Needed: a bearing point for a bogie's pivot pin in the web of a welded girder, one at each end of the pin. Distances are from the girder's mid-plane, outward.

- Web: from 120 to 139 mm, S235, with a 102 mm plasma-cut hole.
- Pin: 49.88 mm in diameter. At one end its 100 mm head lies at 150 mm, held by two M8 screws on an 80 mm circle; all four bosses are to be alike.
- The bogie's bush has a 65 mm flange whose face is at 114.5 mm. It runs against this piece with about 0.5 mm of play and brings up to 9 kN of side thrust.
- Radial load: 53 kN. 45 kN is the boss's share of the wheels' load; 8 kN comes from the side thrust, which acts at the rail, 245 mm below the pin, and tilts the bogie against two bosses 265 mm apart.
- All four bores of a cart must lie on one line after the frame is welded. The machining head reaches the inner face only through the bore.
- 400 a year.

The web alone would give the pin 19 mm of bearing length, or 56 MPa. A boss 35 mm long, with 33 mm left between its chamfers, brings that down to 32 MPa. It is turned from S235 tube, which welds to the web without trouble.

A 100 mm shank passes through the web's hole, and a 114 mm collar lies on the outer face. The collar sets the depth during welding and covers the rough hole.

Welding will move it, so it goes in with stock in the bore and on both ends. The bore and faces are finished on the frame, in line with the other three. That is why the inner end has a raised land only 70 mm across and 2 mm high: the bush's flange runs on it, and a facing tool put through the 50 mm bore has little to cut. The outer end is tapped twice M8, 18 mm deep, for the pin's head.

The part in CadQuery (millimetres):

```python
"""Pivot boss. z = 0 is the land's face, 115 mm from the girder's mid-plane, and z runs outward."""

import cadquery as cq

T_19 = 19.05
PITCH = {5: 0.8, 6: 1, 8: 1.25, 10: 1.5, 12: 1.75, 16: 2, 20: 2.5}
TAP_DRILL = {5: 4.2, 6: 5, 8: 6.8, 10: 8.5, 12: 10.2, 16: 14, 20: 17.5}
WEB_IN = 120
WEB_T = T_19
WEB_OUT = WEB_IN + WEB_T
PIN_THREAD = 18
PIN_D = 50
PIN_SCREW_R = 40
BOSS_D, BOSS_AT, BOSS_L, BOSS_COLLAR, BOSS_LAND = 100, 115, 35, 114, (70, 2)  # the land takes the bush's thrust, and is faced through the bore


def turned(points):
    """A round piece about Z, from its half section (r, z)."""
    return cq.Workplane("XZ").polyline(points).close().revolve(360, (0, 0), (0, 1))


def tapped(d, depth):
    """A blind tapped hole below z = 0: the drill goes three pitches deeper than the thread."""
    r, deep = TAP_DRILL[d] / 2, depth + 3 * PITCH[d]
    return turned([(0, 0), (d / 2, 0), (d / 2, -depth), (r, -depth), (r, -deep), (0, -deep - 0.6 * r)])


BOSS_SHANK = [(BOSS_LAND[0] / 2, 0), (BOSS_LAND[0] / 2, BOSS_LAND[1]), (BOSS_D / 2 - 1, BOSS_LAND[1]), (BOSS_D / 2, BOSS_LAND[1] + 1), (BOSS_D / 2, WEB_OUT - BOSS_AT),
              (BOSS_COLLAR / 2, WEB_OUT - BOSS_AT)]  # its collar lies on the web
BOSS_SECTION = [(PIN_D / 2, 1), (PIN_D / 2 + 1, 0), *BOSS_SHANK, (BOSS_COLLAR / 2, BOSS_L - 1), (BOSS_COLLAR / 2 - 1, BOSS_L), (PIN_D / 2 + 1, BOSS_L), (PIN_D / 2, BOSS_L - 1)]

hole = tapped(8, PIN_THREAD).val()
holes = (
    cq.Workplane("XY", origin=(0, 0, BOSS_L))
    .polarArray(PIN_SCREW_R, 0, 360, 2)
    .eachpoint(lambda loc: hole.moved(loc), True)
)
boss = turned(BOSS_SECTION).cut(holes)

result = boss
```
